Hinge cartridge body for a measuring arm. It holds the hinge's bearings and encoder board, and goes into the housing as one unit. Distances are from the end wall of the housing's bore.
- Housing: aluminium, 63 mm bore, may be warmed to 80 °C. A 3 mm pin stands 2 mm out of the end wall, 28.5 mm off the axis.
- Bearings: two 17 x 30 x 7 with a 26 mm spacer, from 9.5 to 49.5; nut M32 x 1 from 50.5 to 54.5.
- Shaft: 20 mm across on the wall side.
- Encoder board: 54 mm across, seated at 61, three M2 screws on a 48.5 mm circle.
- Threaded cap: presses at 56.5 on a ring 59.5 to 62.5 mm across.
- Two 1.3 mm leads come in from each end, opposite the pin. Those on the wall side first lie in a slack loop round the shaft, some 50 mm across at its widest and about 4 mm from the wall; it winds and unwinds as the hinge turns. All four go out through a window in the bore's side, from 25 to 41.
- Load: 11 N m across the axis; no play allowed, but removable.
- 1,200 a year.

Play here is magnified at the probe, so a sliding fit is out. The sleeve is 63.04 mm across in the 63 mm bore. Warming the housing by 60 K opens it by 63 x 23e-6 x 60 = 0.087 mm, enough to slide the cartridge in. To draw it out again, the housing must be warmed faster than the sleeve, which is to be tested.

Only two lands touch the bore: 11 mm long at the wall and 4 mm long under the cap. Between them the sleeve is a 35 mm tube with 2.5 mm of wall round the bearings, which saves weight. The 11 N m puts 11 / 0.033 = 333 N on each bearing.

It is turned from 6061-T6, which expands with its housing. Bearing bore and nut thread are cut in one chucking. Two notches are milled afterwards: one 3 mm wide for the pin, and one 6 mm wide and 7 mm deep along the whole length for the leads.

The model, in OpenSCAD:

```openscad
// Hinge sleeve. Shrunk into the housing's bore, with the housing warmed to 80 C; it comes out only while the housing is warmer than the sleeve. The cap keeps it against the end wall.
// z = 0 is the shoulder of the first bearing, 9.5 from the end wall, and z points toward the cap.

$fn = 180;
eps = 0.01;

PITCH = 0.4;  // M2
BEARING = [17, 21.2, 30, 7];  // 71903: bore, inner ring, outside, width
EDGE = 0.3;
LEAD_IN = 0.5;
SHRUNK = 0.04;
BARREL_HALF = 37;
CROSS_BORE = 63;
HINGE_BEARING_Y = 23.5;
SPACER = 26;
BOARD_D = 54;  // encoder board
BOARD_UP = 11.5;
CABLE_NOTCH = [6, 7];
KEY_NOTCH = 3;
RING_THREAD = 32;

end = 2 * BEARING[3] + SPACER;  // length over both bearings
back = HINGE_BEARING_Y - BARREL_HALF + 4;
d = CROSS_BORE + SHRUNK;

// The half section of a turned piece from [diameter, z] or [diameter, z, chamfer], counterclockwise; other square outside corners are broken.
function half_section(points) =
    let (n = len(points), corners = [for (p = points) [p[0] / 2, p[1]]])
    [for (k = [0 : n - 1])
        let (
            here = corners[k],
            before = corners[(k + n - 1) % n] - here,
            on = corners[(k + 1) % n] - here,
            square = abs(before * on) < 1e-6 && cross(on, before) > 0
                && min(norm(before), norm(on)) > 2.5 * EDGE,
            size = len(points[k]) > 2 ? points[k][2] : (square ? EDGE : 0)
        )
        each (size > 0
            ? [here + before / norm(before) * size, here + on / norm(on) * size]
            : [here])
    ];

// Revolves a half section about the z axis.
module turned(points) {
    rotate_extrude() polygon(half_section(points));
}

module block(x0, x1, y0, y1, z0, z1) {
    translate([x0, y0, z0]) cube([x1 - x0, y1 - y0, z1 - z0]);
}

module bolt_circle(count, d, z, start = 0) {
    for (k = [0 : count - 1])
        rotate([0, 0, start + 360 * k / count]) translate([d / 2, 0, z]) children();
}

module drill(d, depth) {
    translate([0, 0, -depth]) cylinder(d = d, h = depth + eps);
}

// A blind thread, with its tap drill three pitches deeper.
module tap(m, depth) {
    drill(m, depth);
    drill(m - PITCH, depth + 3 * PITCH);
}

// Inside of a cartridge, from the board's seat down to the shoulder.
function bearing_bore() =
    let (outside = BEARING[2], m = RING_THREAD, room = max(BOARD_D - 10, 33))
    [
        [room, end + BOARD_UP], [room, end + 5],
        [m, end + 5, 0], [m, end + 1, 0],
        [m + 0.4, end + 1], [m + 0.4, end - 1],
        [outside, end - 1, LEAD_IN], [outside, 0], [outside - 4, 0]
    ];

module sleeve() {
    r = CROSS_BORE / 2;
    wide = CABLE_NOTCH[0];
    deep = CABLE_NOTCH[1];

    difference() {
        turned(concat(
            [
                [59, back], [d, back, 0.6], [d, 1.5], [35, 1.5],
                [35, end - 5], [37, end - 5], [37, end + 1], [46, end + 1],
                [46, end + 3], [d, end + 3, 0.6], [d, end + 7], [54, end + 7],
                [54, end + BOARD_UP]
            ],
            bearing_bore(),
            [[26, -2], [54, -2], [54, back + 4], [59, back + 4]]
        ));
        bolt_circle(3, BOARD_D - 5.5, end + BOARD_UP, start = 90) tap(2, 5);
        block(-r - 1, deep - r, -wide / 2, wide / 2, back - eps, end + BOARD_UP + eps);
        block(r - 6, r + 1, -KEY_NOTCH / 2, KEY_NOTCH / 2, back - eps, back + 3);  // takes the key pin
    }
}

sleeve();
```
